The bedding drawer of a cabinet bed needs a front wall to its box, behind the show front; the yearly number is 1,000. It fits between two side walls, 1,014.4 mm apart, 15 mm thick and 228 mm high, with screw holes 40, 120 and 200 mm above their lower edge. An 18 mm bottom, its underside 59 mm above that edge, enters every wall by 6 mm. The 22 mm thick show front is screwed on from inside the box, at the middle and 450 mm either side, 109.5 and 189.5 mm up. The bed's foot rail comes down just behind this wall, to the level of the side walls' top. Pulling the drawer out takes up to 150 N.

This wall ties the sides together, holds the bottom's front edge and passes the pull from the show front to the box. I make it of 15 mm plywood, 1,014.4 × 228 mm, the same sheet and height as the sides. It does not rise above them, so the foot rail can come down past it.

The groove for the bottom is 18.2 mm high and 7 mm deep: the panel enters 6 mm and has 1 mm left for glue. Behind it 8 mm of plywood remains.

Six countersunk holes run through from the inside for the show front, so no heads catch the bedding; a 150 N pull is only 25 N a screw. In each end, three pilots 36 mm deep take long screws through the sides, since plywood edges hold less well than faces. The router cuts groove and face holes; the ends are bored in a jig.

CAD program (CadQuery, mm):

```python
"""Drawer inner front. It takes the screws of the show front. It lies on its outer face, with y up from its lower edge."""

import cadquery as cq

GROOVE_PLAY = 0.2
SCREW_D, SCREW_CLEAR, PILOT = 4, 4.5, 2.8  # countersunk wood screws
WIDTH = 1613
FRONT_T = 28
FRONT_Y = -255
FACE_Y = FRONT_Y - FRONT_T
HINGE_IN = 3
HINGE_Y, HINGE_Z = FACE_Y + HINGE_IN, 279
BASE_IN = 709
FLOOR_T = FRONT_Y - HINGE_Y
DECK_Z = HINGE_Z + FLOOR_T
FOOT_RAIL_D = 64
SLIDE_T = 12.7
CASTOR_H = 71
RUNNER_W = 78
SKIRT_IN = 10
OUTER_X = BASE_IN - SLIDE_T + SKIRT_IN
INNER_X = OUTER_X - 2 * RUNNER_W - SLIDE_T
DRAWER_Z = 141.5
BOX_T = 15
BOX_Z = 12
BOX_OUT = INNER_X + SKIRT_IN - 2 * SLIDE_T
BOX_W = 2 * (BOX_OUT - BOX_T)
BOX_H = DECK_Z - FOOT_RAIL_D - BOX_Z
BOTTOM_T = 18
BOTTOM_Z = CASTOR_H - BOX_Z
BOTTOM_GROOVE_D = 7
BOX_SCREWS = (40, 120, 200)
DRAWER_SCREWS = [(x, z) for x in (-450, 0, 450) for z in (-20, 60)]
SIDES = (-1, 1)


def sink(body, points):
    """Through holes for countersunk wood screws."""
    top = cq.Workplane("XY", origin=(0, 0, BOX_T))
    return body.copyWorkplane(top).pushPoints(points).cskHole(SCREW_CLEAR, 2 * SCREW_D, 90)


def box_wall(length):
    """A wall of the drawer, its inner face on top, grooved for the bottom."""
    groove = (
        cq.Workplane("XY", origin=(0, BOTTOM_Z + (BOTTOM_T - GROOVE_PLAY) / 2, BOX_T))
        .rect(WIDTH, BOTTOM_T + GROOVE_PLAY)
        .extrude(-BOTTOM_GROOVE_D)
    )
    return cq.Workplane("XY").box(length, BOX_H, BOX_T, centered=(True, False, False)).cut(groove)


front = True

wall = box_wall(BOX_W)
for s in SIDES:
    pilots = (
        cq.Workplane("YZ", origin=(s * BOX_W / 2, 0, 0))
        .pushPoints([(y, BOX_T / 2) for y in BOX_SCREWS])
        .circle(PILOT / 2)
        .extrude(-s * 36)
    )
    wall = wall.cut(pilots)
if front:
    wall = sink(wall, [(x, DRAWER_Z - BOX_Z + y) for x, y in DRAWER_SCREWS])

result = wall
```
